When a robot's control fails, its elbow is caught at each end of its travel by a soft block on the upper arm. Design the block. Measure from the lug behind it (x = 0, towards the striker) and from its flat seat (height 0), in mm.

- The lug backs the block up to a height of 23; the seat has one M6 thread at x 10, on the block's centreline.
- The striker, a cast rib end, must first touch at x 28. It covers heights from 8 upward, over a width of at least 32.
- Room: 42 wide and 27 high.
- Energy to absorb: about 70 J with the motor braking, about 140 J without. A block may be renewed after the second case.
- Dry hall, some grease.
- 600 a year, two on each robot.

The block must swallow energy within 28 mm, so the material matters most: urethane (TPU) of 95 Shore A takes about 8.5 J/cm³ when pressed to half its length. It is milled from slab, as a plain block doesn't repay a mould at 600 a year.

The block is 28 x 32 x 24 mm, which leaves 3 mm above it and 5 mm on each side for it to bulge. The striker covers 16 mm of its height: 2.8 × 3.2 × 1.6 = 14.3 cm³, or about 110 J at half length once the screw's hole is taken off. That is enough for the 70 J case.

One M6 holds it, with the head sunk 14 mm deep in an Ø11 counterbore; the lug takes the thrust. The head starts 13 mm behind the striking face. The 140 J case would press the block that far, so it needs a test, and the block and screw are then renewed.

The part in CadQuery (millimetres):

```python
"""J3 buffer. Here x = 0 is the striking face, and the lug stands at x = -28; z = 0 is the seat."""

import cadquery as cq

CLEARANCE = {6: 6.6}  # ISO 273, medium

length, width, height = 28, 32, 24
grip = 10

block = (
    cq.Workplane("XY", origin=(-length / 2, 0, 0))
    .box(length, width, height, centered=(True, True, False))
    .faces(">Z")
    .workplane(origin=(10 - length, 0, height))
    .cboreHole(CLEARANCE[6], 11, height - grip)
)

result = block
```
